This gear passes the drive of a mopping robot from a vertical pinion to a crown gear on the wheel axle. It turns on a fixed 2.5 mm pin between the pin's 4.5 mm head, its upper face taken as zero, and a boss 6.7 mm above; the driving pinion has 11 teeth of module 0.6, 20° and +0.2 shift, 6.8 mm away, from 3.3 to 6.3 mm height, and must drive it one to one. The crown gear has 16 teeth of module 1, its horizontal axis crosses the pin's at −7.3 mm, and its teeth reach from 0.7 to 2.1 mm height, with tips 3.7 mm and roots 5.8 mm from the pin's axis, tilting 2° either way; it must turn at half speed. Torque is up to 88 N mm at stall, water may get in, and 100,000 are needed a year.

Two meshes on one pin call for two rings of teeth in one piece: 11 of module 0.6 above for the pinion, and 8 of module 1 below for half speed at the crown gear.

Eight teeth would be badly undercut, so they get a +0.4 shift. Their tips reach 5.3 mm radius and their roots 3.15 mm, which leaves about 0.5 mm at both ends of the crown's teeth for its tilt.

The lower ring is 2.7 mm high and the upper 3.7 mm, so that each covers its neighbour's teeth. Together they leave 0.3 mm of float under the boss.

Acetal runs directly on the pin in a 2.7 mm bore, and water doesn't swell it as it would nylon. The mould parts between the two rings, and the gate sits on the lower face, outside the pin's head.

The part in build123d (millimetres):

```python
"""Planet gear. Its upper teeth run on the driving pinion, its lower ones drive the crown gear."""

import math
from build123d import *

DRAFT, FINE = 1, 0.5  # degrees: walls; ribs, bosses and bores
RUN = 0.2
PRESSURE_ANGLE = 20
BACKLASH = 0.14
SUN = 11
PLANET = 8
SUN_FORM, PLANET_FORM = (0.6, 0.2, 1), (1, 0.4, 0.9)
SHAFT_D = 2.5
PLANET_FACES = (2.7, 3.7)
CUT = Mode.SUBTRACT


def lean(height, angle=DRAFT):
    return height * math.tan(math.radians(angle))


def level(z):
    return Plane.XY.offset(z)


def rod(d, z0, z1, mode=Mode.ADD):
    """A parallel pin or hole at each current location."""
    with Locations((0, 0, (z0 + z1) / 2)):
        Cylinder(d / 2, abs(z1 - z0), mode=mode)


def stud(d, root, tip, mode=Mode.ADD, draft=FINE):
    """A drafted boss or cored hole at each current location: d across at its tip, wider at its root."""
    radii = (d / 2 + lean(abs(tip - root), draft), d / 2)
    with Locations((0, 0, (root + tip) / 2)):
        Cone(*(radii if tip > root else radii[::-1]), abs(tip - root), mode=mode)


def lead_in(d, z, way, mode=CUT):
    """A chamfer at the mouth of a bore that runs from z in that direction."""
    stud(d - 0.2, z, z + way * 0.4, mode, 45)


def gear_outline(z, teeth, first, form):
    """Involute teeth at height z, the first centred on that angle."""
    (module, shift, addendum), angle = form, math.radians(PRESSURE_ANGLE)
    pitch = module * teeth / 2
    base, root = pitch * math.cos(angle), pitch - module * (1.25 - shift)
    tip, start = pitch + module * (addendum + shift), max(base, root)
    involute = lambda a: math.tan(a) - a
    thickness = module * (math.pi / 2 + 2 * shift * math.tan(angle)) - BACKLASH / 2

    def flank(r, side):
        a = side * (thickness / (2 * pitch) + involute(angle) - involute(math.acos(min(base / r, 1))))
        return r * math.cos(a), r * math.sin(a)

    with BuildSketch(mode=Mode.PRIVATE) as tooth:
        with BuildLine():
            for side in (-1, 1):
                ThreePointArc(*[flank(r, side) for r in (start, (start + tip) / 2, tip)])
            Line(flank(tip, -1), flank(tip, 1))
            Polyline(flank(start, -1), flank(root - 0.5, -1), flank(root - 0.5, 1), flank(start, 1))
        make_face()
    with BuildSketch(level(z)) as outline:
        Circle(root)
        with PolarLocations(0, teeth, first):
            add(tooth.sketch)
    return outline.sketch


with BuildPart() as gear:
    extrude(gear_outline(0, PLANET, 0, PLANET_FORM), PLANET_FACES[0], dir=(0, 0, 1))
    extrude(gear_outline(PLANET_FACES[0], SUN, 180 / SUN - 90, SUN_FORM), PLANET_FACES[1], dir=(0, 0, 1))
    rod(SHAFT_D + RUN, 0, sum(PLANET_FACES), CUT)
    lead_in(SHAFT_D + RUN, 0, 1)

result = gear.part
```
